This pulley guides a finger's tendon past its base joint, and its hub carries the joint's return spring. It turns freely on a brass sleeve, 4.95 mm across.

Take the middle of the link as datum, along the pivot. The pocket runs from −7 to +7 mm with a radius of 10.8; between 2.6 and 5.5 it widens to 13.3. The tendon is 0.8 mm thick and runs at +4, with its centre 12 mm from the axis. It pulls 86 N, at most 171 N, so up to 342 N can bear on the pivot. The spring's coil is 17.8 mm inside, shrinks as it winds, and ends below +2. During assembly two bushes, 6.9 across, come in along the pivot to ±5.85, and should hold the pulley before the sleeve is there. Motion is slow, at 90 degrees a second, without lubrication. 40 a year.

It runs dry on brass, so it is turned from acetal and needs no separate bearing. At worst the bore carries 342 / (5 × 10.6) = 6.5 MPa on average, at slow speed. But the line pulls 4 mm from the bore's middle, only 1.3 mm from its end, and with 0.05 mm of play the far end lifts off the sleeve. The load then falls on the last 3 × 1.3 = 3.9 mm, and the end near the wheel carries up to 2 × 342 / (5 × 3.9) = 35 MPa, and half of that at the usual 86 N. Acetal yields at about 60 MPa, so the bore holds, but that end will wear first.

The wheel is 26 mm across, 0.3 mm inside its pocket, so a slack line stays in. Its groove is 1 mm wide with the root at 11.6 mm radius, which puts the middle of the 0.8 mm line at 12.

Toward the spring the hub is 16.5 mm across, 0.65 mm a side inside the open coil, which leaves it room to shrink. On the other side a 10 mm boss fills the pocket's width. The pulley is 13.6 mm long in 14.

Both ends have a recess, 7.2 across and 1.2 deep. The bushes reach 0.95 mm into them and hold the pulley until the sleeve goes in. One cone leads into both recess and bore.

CAD program (FreeCAD, mm):

```python
"""Base pulley."""

import FreeCAD as App
import Part
from FreeCAD import Vector

TENDON_D = 0.8
MAIN_Y = 4
GROOVE_WIDTH = 1
SIDE_PLAY = 0.2
BASE_PIVOT = dict(half=10.5, arm=12, line_y=MAIN_Y, wheel=13, arbor=8.25)
BORE_D = 5
LEAD_IN = 0.3
CHEEK = 3.5
PULLEY_FLANGE, PULLEY_BOSS_R = 0.7, 5
PULLEY_RECESS = dict(d=7.2, depth=1.2)  # the bushes reach into these and hold pulley and spring until the sleeve is in
FAR = 150


def lead_in(r, depth):
    """A chamfer on the mouth of a hole of radius r, at the origin, whose z points out of the hole."""
    return Part.makeCone(r, r + depth, depth, Vector(0, 0, -depth))


def pocket_half(pivot):
    return pivot["half"] - CHEEK


def wheel_y(first, last):
    """Across a pulley's wheel, from the flange before its first groove to the one after its last."""
    return first - GROOVE_WIDTH / 2 - PULLEY_FLANGE, last + GROOVE_WIDTH / 2 + PULLEY_FLANGE


def pulley_half(pivot):
    return pocket_half(pivot) - SIDE_PLAY


def pulley_steps(pivot):
    """The radius of each step of a pulley and where it ends: the spring's arbor, the wheel and what lies beyond it."""
    low, high = wheel_y(MAIN_Y, MAIN_Y)
    return [(pivot["arbor"], low), (pivot["wheel"], high), (PULLEY_BOSS_R, pulley_half(pivot))]


def groove(middle, root):
    base = Vector(0, 0, middle - GROOVE_WIDTH / 2)
    return Part.makeCylinder(FAR, GROOVE_WIDTH, base).cut(Part.makeCylinder(root, GROOVE_WIDTH, base))


pivot = BASE_PIVOT
half = pulley_half(pivot)

start = -half
steps = []
for r, stop in pulley_steps(pivot):
    steps.append(Part.makeCylinder(r, stop - start, Vector(0, 0, start)))
    start = stop
part = steps[0].multiFuse(steps[1:]).removeSplitter()

end_edges = [e for e in part.Edges if abs(abs(e.CenterOfMass.z) - half) < 1e-4]
part = part.makeChamfer(LEAD_IN, end_edges)

part = part.cut(groove(pivot["line_y"], pivot["arm"] - TENDON_D / 2))
part = part.cut(Part.makeCylinder(BORE_D / 2, 2 * FAR, Vector(0, 0, -FAR)))

mouths = [
    App.Placement(Vector(0, 0, half), App.Rotation()),
    App.Placement(Vector(0, 0, -half), App.Rotation(Vector(1, 0, 0), 180)),
]
for mouth in mouths:
    depth = PULLEY_RECESS["depth"]
    recess = Part.makeCylinder(PULLEY_RECESS["d"] / 2, depth, Vector(0, 0, -depth))
    part = part.cut(recess.transformed(mouth.toMatrix()))
    # one cone chamfers both the recess and the bore
    cone = lead_in(BORE_D / 2, depth + LEAD_IN)
    part = part.cut(cone.transformed(mouth.toMatrix()))

result = part.removeSplitter()
Part.show(result)
```
